Flux dries out in an open tank, so this one needs a loose lid that lifts off by hand with the dipping cup in place.

Zero is the centre of the tank's rim; "in" is toward the machine's middle. The tank measures 85 in to out and 296 front to back over its outsides.

The cup rises 50 mm out of the tank each cycle. It occupies 17.5 out to 32.5 in, and from 48.5 forward to 124.5 to the rear. Its carrying arm, 170 wide, leaves over the outer edge, 6 mm above the rim when the cup is parked. The lid may never touch the cup, even when it has slipped as far as it can toward it.

No load but its own weight. 30 a year.

The arm crosses the outer edge, so a closed window would trap the lid under it. I leave the window open on that side, and the lid rises straight past cup and arm.

The window is 180 long for a cup of 173, and its inner edge stands 2.5 mm from the cup. Skirts 10 mm deep hang down at both ends and along the inner side, each 2 mm off the tank. If the lid slips toward the cup, a skirt meets the tank first: 0.5 mm is still free on the inner side and 1.5 mm at the ends. Nothing stops it from slipping inward, away from the cup.

It is laser-cut from 1.5 mm stainless 304, folded and passivated, since flux would get under any damaged paint. The sheet lies on the rim, 4.5 mm below the parked arm.

CAD program (CadQuery, mm):

```python
"""Tank lid. Its window is open to the outer edge, so it lifts off past the cup."""

import cadquery as cq

AXIS_Y = -185
TANK = (85, 296)
TANK_X = -221
TANK_Y = -223
TANK_T = 1.5
FLUX_CUP = (50, 170, 14)
FLUX_CUP_X = -213.5


def block(w, h, z, x=0):
    """A block from x onwards, centred on y, from one height to another."""
    return cq.Workplane(origin=(x, 0, z[0])).box(w, h, z[1] - z[0], centered=(False, True, False))


t, side, end = TANK_T, TANK[0] / 2 + 2, TANK[1] / 2 + 2
window = FLUX_CUP_X - TANK_X + FLUX_CUP[0] / 2 + 2.5

# top, folded down at both ends
length = 2 * side - 2 * t
ends = (
    block(length, 2 * (end + t), (-10, t), -side)
    .edges("|X and >Z").fillet(2 * t)
    .cut(block(length, 2 * end, (-10, 0), -side).edges("|X and >Z").fillet(t))
)

# top, folded down along one side
width = 2 * (end - 2 * t)
flank = (
    block(side + t, width, (-10, t))
    .edges("|Y and >Z and >X").fillet(2 * t)
    .cut(block(side, width, (-10, 0)).edges("|Y and >Z and >X").fillet(t))
)

opening = (
    block(TANK[0], FLUX_CUP[1] + 10, (0, t), window - TANK[0])
    .edges("|Z").fillet(2)
    .translate((0, AXIS_Y - TANK_Y, 0))
)

result = ends.union(flank).cut(opening)
```
